Wires come up through the hollow shaft of a robot joint and twist as the joint turns. They must be held on the axis just above the circuit board, and held again where they leave outward for the next link.

Datum: the board's top face z = 0 and the joint's axis. The board is 104 mm in diameter with a 21 mm hole for the wires. A hexagon post, 4.5 mm across flats, stands 39 mm from the axis; its top is at z = 8 and has an M2.5 thread. The bundle is fastened with small cable ties, which must not slip off. Stay above the board and inside its edge. A tug of 3 N at the axis must not shift the wires by more than 1 mm. The wires' insulation is thin, so no burrs. Dry, up to 70 °C. 1,200 a year.

One post has to serve two ties 46 mm apart, so the part is an arm that reaches both ways from it. A strip of 304 sheet, 1 mm thick and 6 mm wide, is laser cut, bent once and tumbled until its edges are safe for the insulation.

The long side reaches 36 mm inward and turns down as a tongue, 3 mm from the axis and ending 1.5 mm above the board. The short side runs 10 mm outward, to 49 mm from the axis, inside the board's 52.

A 3 N tug bends the long side by 3 × 36³ / (3 × 193,000 × 0.5) = 0.5 mm. At the edge of the screw head the stress is about 100 MPa, well within what 304 takes without setting.

Near both ends the strip narrows to 4 mm over a length of 3 mm, and the ties sit in these waists. One 2.7 mm hole takes the M2.5 screw.

CAD program (CadQuery, mm):

```python
"""Tie bridge large."""

import cadquery as cq

BOARD_HOLE = 2.7
BRIDGE = (6, 1)  # the strip that the wires are tied to: width, sheet
BRIDGE_GAP = 3  # from the axis to its tongue
BRIDGE_TONGUE = 6.5
BRIDGE_TAIL = 10
BRIDGE_WAIST = (4, 3)  # width, length
TIE_INSET = 2.7
POST_CIRCLE = 78


def make_tie_bridge(post_circle):
    """Stands on a post; its tongue holds the wires on the joint's axis, its tail those that leave for the link.

    The origin is the middle of the post's top, 8 mm above the board; x points outward, away from the joint's axis.
    """
    (width, t), (waist, run), reach = BRIDGE, BRIDGE_WAIST, post_circle / 2 - BRIDGE_GAP
    bridge = (
        cq.Workplane("XZ")
        .moveTo(BRIDGE_TAIL, 0)
        .lineTo(BRIDGE_TAIL, t)
        .lineTo(2 * t - reach, t)
        .tangentArcPoint((-reach, -t), relative=False)
        .lineTo(-reach, -BRIDGE_TONGUE)
        .lineTo(t - reach, -BRIDGE_TONGUE)
        .lineTo(t - reach, -t)
        .tangentArcPoint((2 * t - reach, 0), relative=False)
        .close()
        .extrude(width / 2, both=True)
    )
    ties = [(BRIDGE_TAIL - TIE_INSET, 0), (-reach, TIE_INSET - BRIDGE_TONGUE)]
    notches = (
        cq.Workplane("XY")
        .pushPoints([(x, y, z) for x, z in ties for y in (-width / 2, width / 2)])
        .box(run, width - waist, run)
    )
    return bridge.cut(notches).faces(">Z").workplane(origin=(0, 0, 0)).hole(BOARD_HOLE)


result = make_tie_bridge(POST_CIRCLE)
```
